This is the front panel of a fan tray that blows hot air out of a network switch. Take x from its top end and z from mid-width.

It may fill 962 × 152. Four captive M4 screws, whose ferrules press into 6.4 holes in sheet from 0.8 up, sit at x 6.5 and 953.5, z ±47. Between x 20 and 942 it closes a shell with walls 147.6 apart inside, holed for flush M3 screws at x 28 + 151n (seven a side), 8.2 behind the panel's face.

Six 140 mm fans blow through it, centred at x 148 + 144n. Openings: 6.5 mm at most in any direction, 70% open. Two handles, 18 wide, at x 70 and 797 are screwed from behind through steel backing plates, 24 along x, 19 wide and 3 thick, M4 at z ±61, and each is pulled with 250 N. Eight light pipes need 2.8 holes at x 31.5 and 36.7, z −27, 3, 13.3 and 23.6. A conductive foam gasket, 5 × 77, earths the panel behind each ear, centred on x 8 and 952. We build 3,000 a year.

Small openings and 70% open area pull against each other, and thin webs settle it. Hexagons 5 mm across flats at a pitch of 5.77 measure 5.8 over the corners and are 75% open. Their webs are 0.77 mm, so I take 0.8 mm galvanised steel; webs should be about as wide as the sheet is thick. With 1.2 mm webs the field would be 65% open.

The panel is turret punched, folded and powder coated black, with threads, press-in holes and earth faces masked.

The honeycomb stops for a solid strip, x 786 to 805, under the second handle, where two fan frames meet. The top 80 mm stays solid for the lamps and the first handle.

Along both long edges a 12.8 mm flange stiffens the thin sheet and slides inside the shell with 0.2 mm a side. Tapped collars, drawn 1 mm inward, give the M3 screws 1.8 mm of thread. The ears stay flat at the full 150 mm, with bend reliefs 2 mm wide beside them.

The part in FreeCAD (millimetres):

```python
"""Faceplate.

x is the brief's, but y runs against the brief's z. The front face lies on z = 0 and the flanges rise rearward, toward +z.
LAMP_ZS and the other z values below count from the long edge at the brief's z = -75.
"""

import FreeCAD as App
import Part
from FreeCAD import Vector

T, FACE_T = 1.2, 0.8
FACE_BEND = 2 * FACE_T
RELIEF = 2
GAP = 0.2
LIP, LIP_SCREW = 12.8, 8.2                  # screwed flanges: height, and height of the screw
COLLAR_H = 1                                # M3 tapped collars
M3 = 3
M4_CLEAR = 4.5
LENGTH, HEIGHT, EAR_R = 960, 150, 1.5
MID = HEIGHT / 2
INNER = MID - T - GAP                       # half the width over the lips that slide between the body's walls
GRILLE = dict(firsts=[83, 808], columns=[141, 27], rows=24, flats=5, dx=5, dy=5.77)     # 75% open
CAPTIVE_IN = 6.5
CAPTIVE_SPAN = 94
CAPTIVE_HOLE = 6.4
CAPTIVES = [(x, MID + s * CAPTIVE_SPAN / 2) for x in (CAPTIVE_IN, LENGTH - CAPTIVE_IN) for s in (-1, 1)]
LAMP_XS = (31.5, 36.7)
LAMP_ZS = (48, 78, 88.3, 98.6)
PIPE_D = 2.8
LAMPS = [(x, z) for z in LAMP_ZS for x in LAMP_XS]
HANDLE_XS = (70, 797)
HANDLE_SPAN = 122
HANDLE_SCREWS = [(x, MID + s * HANDLE_SPAN / 2) for x in HANDLE_XS for s in (-1, 1)]
BODY_X0 = 20
BODY_X1 = 942
FACE_X0, FACE_X1 = BODY_X0 + RELIEF, BODY_X1 - RELIEF       # the faceplate's lips
FACE_SCREW_XS = [28 + 151 * i for i in range(7)]


def flange(x0, x1, edge, height, t):
    """A bend and its flange from x0 to x1 with the outer face at y = edge."""
    bend = 2 * t
    start = edge - bend
    c = 0.5 ** 0.5
    outer = [
        Vector(x0, start, 0),
        Vector(x0, start + bend * c, bend - bend * c),
        Vector(x0, edge, bend),
    ]
    inner = [
        Vector(x0, edge - t, bend),
        Vector(x0, start + t * c, bend - t * c),
        Vector(x0, start, t),
    ]
    top = [Vector(x0, edge, height), Vector(x0, edge - t, height)]
    profile = Part.Wire([
        Part.Arc(*outer).toShape(),
        Part.LineSegment(outer[2], top[0]).toShape(),
        Part.LineSegment(top[0], top[1]).toShape(),
        Part.LineSegment(top[1], inner[0]).toShape(),
        Part.Arc(*inner).toShape(),
        Part.LineSegment(inner[2], outer[0]).toShape(),
    ])
    return Part.Face(profile).extrude(Vector(x1 - x0, 0, 0))


def screwed_lip(x0, x1, edge, screw_xs, t):
    """A flange with tapped M3 collars drawn inward."""
    places = [Vector(x, edge, LIP_SCREW) for x in screw_xs]
    depth = t + COLLAR_H
    inward = Vector(0, -1, 0)
    collars = [Part.makeCylinder((M3 + t) / 2, depth, place, inward) for place in places]
    taps = [Part.makeCylinder(M3 / 2, depth, place, inward) for place in places]
    return flange(x0, x1, edge, LIP, t).multiFuse(collars).cut(taps)


def honeycomb(blank, height, t, firsts, columns, rows, flats, dx, dy):
    """Fields of hexagonal holes in a web of this height; every second column is one hole shorter."""
    corner = flats / 3 ** 0.5
    half = [(0, -flats / 2), (corner / 2, -flats / 2), (corner, 0), (corner / 2, flats / 2), (0, flats / 2)]
    hexagon = half[1:4] + [(-u, -v) for u, v in half[1:4]]
    long, short = ([(k - (n - 1) / 2) * dy for k in range(n)] for n in (rows, rows - 1))

    def edge(x, side):                      # up the web, round one side of a long column
        return [(x, -height / 2), *[(x + side * u, y + v) for y in long for u, v in half], (x, height / 2)]

    def polygon(points):
        return Part.makePolygon([Vector(x, y, 0) for x, y in points + points[:1]])

    def sheet(outline, holes=()):
        wires = [polygon(outline)] + [polygon(hole) for hole in holes]
        return Part.makeFace(wires, "Part::FaceMakerBullseye").extrude(Vector(0, 0, t))

    fields, strips = [], []
    for first, count in zip(firsts, columns):
        fields.append(sheet(edge(first + (count - 1) * dx, 1) + edge(first, -1)[::-1]))
        for x in (first + i * dx for i in range(1, count, 2)):
            strips.append(sheet(edge(x + dx, -1) + edge(x - dx, 1)[::-1], [[(x + u, y + v) for u, v in hexagon] for y in short]))
    border = blank.cut(fields)
    return border.multiFuse(strips)


def block(x, y, length, width):
    """A cutter through the faceplate, centred on x, y."""
    return Part.makeBox(length, width, FACE_T, Vector(x - length / 2, y - width / 2, 0))


faceplate = Part.makeBox(LENGTH, HEIGHT, FACE_T, Vector(0, -MID, 0))
corners = [e for e in faceplate.Edges if abs(e.tangentAt(e.FirstParameter).z) > 0.9]
faceplate = faceplate.makeFillet(EAR_R, corners)

cutters = []
for s in (-1, 1):
    cutters.append(block((BODY_X0 + BODY_X1) / 2, s * MID, BODY_X1 - BODY_X0, 2 * (MID - INNER + FACE_BEND)))
    for x in (BODY_X0 + RELIEF / 2, BODY_X1 - RELIEF / 2):
        cutters.append(block(x, s * INNER, RELIEF, 2 * FACE_BEND + FACE_T))
for d, places in ((CAPTIVE_HOLE, CAPTIVES), (PIPE_D, LAMPS), (M4_CLEAR, HANDLE_SCREWS)):
    cutters += [Part.makeCylinder(d / 2, FACE_T, Vector(x, MID - z, 0)) for x, z in places]
faceplate = faceplate.cut(cutters)

lip = screwed_lip(FACE_X0, FACE_X1, INNER, FACE_SCREW_XS, FACE_T)
faceplate = faceplate.multiFuse([lip, lip.mirror(Vector(0, 0, 0), Vector(0, 1, 0))]).removeSplitter()

result = honeycomb(faceplate, 2 * (INNER - FACE_BEND), FACE_T, **GRILLE)
Part.show(result)
```
